Two sloping tail panels of a drone are joined by a short level piece at the top. Its upper skin is wanted.

Interfaces, in mm, with x forward and y from the centreline:
- Section NACA 0012, chord 284, leading edge at x -1287, thickened evenly toward the rear for a trailing edge 1.8 thick, half of it above the chord plane. A lower skin meets it in the chord plane.
- The panels slope down at 31° from y ±125, measured in the chord plane. Their skins must meet this one with a fine seam.
- Two spars run through below it, at x -1366 and -1488.5, and carry the bending.
- One M3 screw enters at x -1401, y 0, into a block underneath.
- It lies in full sun and rain at the highest point of the aircraft.
- 30 a year.

The spars carry the load, so this is a cover that must hold an accurate section. I form it from polycarbonate to a 0.96 mm wall. That copes with handling, and a simple mould is enough for 30 a year. Bare polycarbonate yellows and turns brittle in the sun, so the outside gets white paint, of a kind that does not craze it.

The ends need the most care. The joint plane splits the 31° equally, so it leans outward by 15.5°. The skin's inner face stands up to 16.3 mm above the chord plane, and its edge therefore has to bow out by 16.3 x tan 15.5° = 4.5 mm at the thickest point. A straight cut at y 125 would leave an open wedge there. The trimmed edge follows the curve, and its inner corner stops 0.09 mm short of the joint plane. It is cut square to the chord plane, so the outer face stops 0.09 + 0.96 x tan 15.5° = 0.36 mm short, and more round the nose. With the panels cut alike, the seam is a V about 0.7 mm wide outside; it must be filled flush with thickened epoxy before painting.

There is no cutout for a control surface, so the full chord stays. A single 3.4 mm hole takes the M3 screw.

The part in CadQuery (millimetres):

```python
"""Upper top skin."""

import math
import cadquery as cq

TAIL_WALL = 0.96
M3_CLEAR = 3.4
TAIL_FOIL = (0.12, 0)
CAMBER_AT = 0.4
EDGE = 0.9
TAIL_LE, TAIL_CHORD, TAIL_SLOPE, TOP_HALF = -1287, 284, 31, 125
TOP_SCREW_X = -1401


def spread(a, b, count):
    return [a + (b - a) * k / (count - 1) for k in range(count)]


def touches(poles):
    """The ends of a polygon and the middles of the sides between them."""
    return [poles[0], *((a + b) * 0.5 for a, b in zip(poles[1:-2], poles[2:-1])), poles[-1]]


def curve(poles):
    """The fair curve that touches the middle of each side of a polygon."""
    points = touches(poles)
    sides = [b - a for a, b in zip(poles, poles[1:])]
    tangents = [sides[0] * 2, *sides[1:-1], sides[-1] * 2]
    return cq.Edge.makeSpline(
        points,
        tangents=tangents,
        parameters=[float(k) for k in range(len(points))],
        scale=False,
    )


def crossing(poles, x):
    """The first point of that curve whose X has the value."""
    ends = touches(poles)
    for a, p, b in zip(ends, poles[1:], ends[1:]):
        u, v, w = (q.x - x for q in (a, p, b))
        if u * w <= 0:
            t, step = 0.5, 0.25
            for _ in range(20):
                t += math.copysign(step, u * (u * (1 - t) ** 2 + 2 * v * t * (1 - t) + w * t * t))
                step /= 2
            return a * (1 - t) ** 2 + p * (2 * t * (1 - t)) + b * (t * t)


def moved_in(poles, axis, depth):
    """The polygon with each side moved inward by depth."""
    normals = [cq.Vector(axis).cross(b - a).normalized() for a, b in zip(poles, poles[1:])]
    return [
        p + (m + n) * (depth / (1 + m.dot(n)))
        for p, m, n in zip(poles, [normals[0], *normals], [*normals, normals[-1]])
    ]


def foil(aft, chord, side, shape):
    """Height of a NACA four-digit section above (side 1) or below (side -1) its chord."""
    s, (thickness, camber) = aft / chord, shape
    half = 5 * thickness * (0.2969 * s ** 0.5 - 0.126 * s - 0.3516 * s ** 2 + 0.2843 * s ** 3 - 0.1036 * s ** 4)
    mean = camber * (1 - ((s - CAMBER_AT) / (CAMBER_AT if s < CAMBER_AT else 1 - CAMBER_AT)) ** 2)
    return chord * (half + side * mean) + EDGE * s


def tail_lines(y, inset=0):
    """The upper face of the tail, from just past the parting at its nose to just past its trailing edge."""
    afts = [TAIL_CHORD * (1 - math.cos(k * math.pi / 18)) / 2 for k in range(1, 17)]
    afts += [0.995 * TAIL_CHORD, TAIL_CHORD + 6]
    lip = 0.5 * foil(afts[0], TAIL_CHORD, 0, TAIL_FOIL)
    rows = [(-0.1, -lip - 2), (0, -lip), (0, lip), *((a, foil(a, TAIL_CHORD, 1, TAIL_FOIL)) for a in afts)]
    return moved_in([cq.Vector(TAIL_LE - a, y, h) for a, h in rows], (0, -1, 0), inset)


def height(x, inset=0):
    return crossing(tail_lines(0, inset), x).z


def skin_spot(x, y):
    """The tangent plane of the tail skin, z outward."""
    along = cq.Vector(2, 0, height(x + 1) - height(x - 1))
    return cq.Plane(origin=(x, y, height(x)), xDir=along, normal=along.cross(cq.Vector(0, 1, 0)))


def foil_half(ends, inset=0):
    """The upper half of the tail panel as a solid that reaches past the parting and both ends."""
    wires = []
    for y in (ends[0] - 8 - inset, ends[1] + 8 + inset):
        poles = tail_lines(y, inset)
        corners = [poles[-1], *(cq.Vector(p.x, y, -(9 + inset)) for p in (poles[-1], poles[0])), poles[0]]
        lines = [cq.Edge.makeLine(a, b) for a, b in zip(corners, corners[1:])]
        wires.append(cq.Wire.assembleEdges([curve(poles), *lines]))
    return cq.Workplane(obj=cq.Solid.makeLoft(wires, True))


def slab(xs, ys, zs):
    """A box between pairs of coordinates."""
    size = [abs(b - a) for a, b in (xs, ys, zs)]
    return cq.Workplane("XY", origin=(min(xs), min(ys), min(zs))).box(*size, centered=False)


MITRE = math.tan(math.radians(TAIL_SLOPE / 2))


def mitre_edge(y):
    """Where the skin ends at the kink of the tail, in plan; the skin lies toward -y."""
    xs = [TAIL_LE - 5 - (TAIL_CHORD - 8) * t * t for t in spread(0, 1, 12)]
    rows = [(TAIL_LE + 3, -5.5), *((x, height(x, TAIL_WALL)) for x in xs), (TAIL_LE - TAIL_CHORD - 3, 0)]
    return [(x, y - (0.09 - z * MITRE)) for x, z in rows]


upper = mitre_edge(TOP_HALF)
lower = [(x, -y) for x, y in upper]
plan = (
    cq.Workplane("XY")
    .spline(upper)
    .lineTo(*lower[-1])
    .spline(lower[-2::-1], includeCurrent=True)
    .close()
    .extrude(40, both=True)
)

box = plan.val().BoundingBox()
ends = (box.ymin, box.ymax)
hole = cq.Workplane(skin_spot(TOP_SCREW_X, 0)).circle(M3_CLEAR / 2).extrude(4, both=True)

result = (
    foil_half(ends)
    .cut(foil_half(ends, TAIL_WALL))
    .intersect(slab((TAIL_LE - TAIL_CHORD, TAIL_LE + 5), (-800, 200), (0.09, 40)))
    .intersect(plan)
    .cut(hole)
)
```
